- 2,400 a year, eight in each robotic hand.
- The pin is the pivot of two flat rods that lie on either side of an aluminium tongue and curl a fingertip.
- Tongue: 3.8 mm thick, with a Ø2.45 running hole.
- Rods: 1.0 mm thick, Ø2.0 holes, fixed to the pin and turning with it. They must not pinch the tongue.
- The finger's cheeks outside the rods are 6.2 mm apart.
- Load: 735 N across the pin, shared by both rods. It swings through about 90° at each grip.
- There is no room for heads, clips or nuts.

The rods have to stay on without heads, and at a set distance from the tongue. Shoulders do both: the middle is Ø2.4 and 4.0 mm long, and each rod is pressed onto a Ø2.02 end until it meets the shoulder. That leaves 0.1 mm on each side of the tongue whatever force the press uses.

The overall length is 6.0 mm, flush with the rods, so the pin clears the cheeks by 0.1 mm. Small chamfers start the rods squarely.

Bending is worst in the middle: 367 N × 1.55 mm on a Ø2.4 section is about 420 MPa. A plain Ø2.0 pin would see some 720 MPa and have no shoulder. I turn it from 420 stainless, then harden and grind it, since the middle also runs as a bearing in aluminium.

The part in build123d (millimetres):

```python
"""Rod pin. A rod is pressed onto each end, up to the shoulder."""

from build123d import *

DOWEL = 2
ROD_PIN = 2.4
PRESS = 0.02
LEAD_IN = 0.3
PLAY = 0.1
TONGUE = 3.8
ROD_T = 1
HUB_W = TONGUE + 2 * (PLAY + ROD_T)


def outline(plane, *corners):
    """A polygon; a third number rounds that corner."""
    with BuildSketch(plane) as sketch:
        with BuildLine():
            Polyline(*(c[:2] for c in corners), close=True)
        make_face()
        for u, v, radius in (c for c in corners if len(c) > 2):
            fillet(sketch.vertices().sort_by_distance((u, v, 0))[0], radius)
    return sketch.sketch


def turned(*corners):
    """Half the section of a turned piece, as (diameter, z)."""
    return outline(Plane.XZ, *((d / 2, z) for d, z in corners))


d, half, shoulder, tip = DOWEL + PRESS, HUB_W / 2, HUB_W / 2 - ROD_T, LEAD_IN / 2
with BuildPart() as pin:
    revolve(turned((0, 0), (ROD_PIN, 0), (ROD_PIN, shoulder), (d, shoulder), (d, half - tip), (d - 2 * tip, half), (0, half)), Axis.Z)
    mirror(about=Plane.XY)

result = pin.part
```
